Pressing the start button of a lab instrument must reach a small switch behind the front panel. Design the cap between finger and switch. Depths are from the panel's outer face.
- Panel: 3 mm thick, with a round hole of 20.8 mm.
- A clear film, 0.2 mm thick, is glued over the panel and the hole. The cap must back it without a step.
- Switch on the hole's axis: round button of 3.5 mm, its tip at 2.5 mm depth; the switch's case begins at 6 mm. It travels 0.25 mm and a press takes 3.2 N.
- The circuit board lies at 9.5 mm depth.
- The cap is set on the switch before board and panel are joined from behind, and must not come out through the hole.
- Indoor use, coloured, 3,000 a year.

A cap 20 mm across leaves 0.4 mm all round in the hole, so it can't bind over a travel of 0.25 mm. Its face lies level with the panel and falls 0.3 mm toward the edge, so the film lies on it without a ridge.

Behind the panel a flange of 22 mm keeps it in. Even with the cap pushed fully to one side, 0.2 mm of flange still overlaps the hole. The flange starts 0.5 mm behind the panel, so it doesn't touch at rest.

A central boss with a 3.44 mm bore grips the 3.5 mm button. It ends 1 mm above the switch's case, four times the travel.

I mould it in coloured ABS, so it needs no paint. The underside is hollow, with a roof of 1.7 mm and a skirt of about 1.2 mm, to avoid sink marks on the face. The mould parts at the flange.

The part in CadQuery (millimetres):

```python
"""Start key."""

import cadquery as cq

WALL = 3
START_D = 20
KEY_SKIRT = 4.6
KEY_FLANGE = 1
BOARD_TOP = -9.5

d = START_D

r, top, roof = d / 2, BOARD_TOP + 7, -1.7
flange = [(r, -WALL - 0.5), (r + KEY_FLANGE, -WALL - 0.5), (r + KEY_FLANGE, -KEY_SKIRT)]  # keeps it behind the panel
socket = [(2.9, roof), (2.8, -5), (1.72, -5), (1.72, top), (1.2, top), (1.15, roof), (0, roof)]  # grips the switch's button

rim = (r - 0.1, -0.3)
inner = (r - 1.3, roof)
corners = [(0, 0), (2, 0), rim, *flange, (r - 1.2, -KEY_SKIRT), inner, *socket, (0, 0)]

section = (
    cq.Sketch()
    .polygon(corners[::-1])
    .vertices(cq.selectors.NearestToPointSelector((*rim, 0)))
    .fillet(0.5)
    .reset()
    .vertices(cq.selectors.NearestToPointSelector((*inner, 0)))
    .fillet(0.4)
    .reset()
)

result = cq.Workplane("XZ").placeSketch(section).revolve(360, (0, 0, 0), (0, 1, 0))
```
